Two 6805 bearings (25 × 37 × 7 mm) guide a hollow shaft at each shoulder and at the neck of a reception robot, and this piece holds them, 150 a year. It is screwed to a 3 mm sheet with a 41.2 mm hole and four 4.5 mm holes on a 49 mm circle; its other face lies 44 mm out from that sheet and carries a trim ring on four M4 screws on the same circle. It passes a 60 mm opening in the outer shell, must leave 32.4 mm free inside for a spacer between the bearings, and takes 10 N m of bending from a pulled arm, indoors.

The bending is what sizes this housing, so I set the bearings as far apart as it allows. One lies flush with the outer face. The other reaches into the sheet, inside a spigot 41 mm across and 2 mm long that also centres the housing. That puts them 39 mm apart, and 10 N m becomes about 256 N on each.

It is turned from 6061 bar, 58 mm across, which leaves 1 mm all round in the shell's opening. The seats are bored to N7, a light press. The 33 mm bore between them leaves a shoulder 2 mm high behind each outer ring and 0.3 mm round the spacer.

Both faces have four M4 threads, 9 mm deep. Both ends share one hole circle, so one jig serves.

CAD program (FreeCAD, mm):

```python
"""Bearing housing. For two 6805 bearings, at both shoulders and at the neck. Its outer face is z = 0."""

import math
import FreeCAD as App
import Part
from FreeCAD import Vector

PITCH = {2: 0.4, 2.5: 0.45, 3: 0.5, 4: 0.7, 5: 0.8, 6: 1, 10: 1.5, 12: 1.75}  # ISO 261
LEAD_IN = 0.5
SEAT_GRIP = 0.014
BEARINGS = {"6805": (25, 37, 7, 28.8), "6804": (20, 32, 7, 23.8), "6802": (15, 24, 5, 17.9), "686": (6, 13, 5, 8.2)}  # bore, outside, width, inner ring
HOUSING_D, HOUSING_L, HOUSING_PILOT_D, HOUSING_PILOT_L, HOUSING_PCD, HOUSING_THREAD_L = 58, 44, 41, 2, 49, 9


def circle_of(pcd, count=4, start=45):
    return [(pcd / 2 * math.cos(a), pcd / 2 * math.sin(a)) for a in (math.radians(start + 360 * k / count) for k in range(count))]


def spots(at, out, points):
    """Places on the plane square to z, facing out (1 or -1) along it. points: the two other coordinates, in the order x, y."""
    return [(Vector(x, y, at), Vector(0, 0, out)) for x, y in points]


def holes(part, places, d, depth):
    """Holes into the faces at these places."""
    return part.cut([Part.makeCylinder(d / 2, depth, point, -out) for point, out in places])


def tapped(part, places, size, depth):
    """Blind threads, drilled three pitches deeper."""
    part = holes(part, places, size - PITCH[size], depth + 3 * PITCH[size])
    return holes(part, places, size, depth)


def turned(profile):
    """A solid of revolution about z, from (radius, z) points."""
    points = [Vector(x, 0, z) for x, z in profile]
    face = Part.Face(Part.makePolygon(points + points[:1]))
    return face.revolve(Vector(0, 0, 0), Vector(0, 0, 1), 360)


HOUSING_TAPS = spots(0, 1, circle_of(HOUSING_PCD)) + spots(-HOUSING_L, -1, circle_of(HOUSING_PCD))

_, outside, width, _ = BEARINGS["6805"]
r, pilot, seat, end, c = HOUSING_D / 2, HOUSING_PILOT_D / 2, (outside - SEAT_GRIP) / 2, -HOUSING_L - HOUSING_PILOT_L, LEAD_IN
housing = turned([(seat + c, 0), (r - c, 0), (r, -c), (r, -HOUSING_L), (pilot, -HOUSING_L), (pilot, end + c), (pilot - c, end), (seat + c, end), (seat, end + c),
                  (seat, end + width), (seat - 2, end + width), (seat - 2, -width), (seat, -width), (seat, -c)])
housing = tapped(housing, HOUSING_TAPS, 4, HOUSING_THREAD_L)

result = housing
Part.show(result)
```
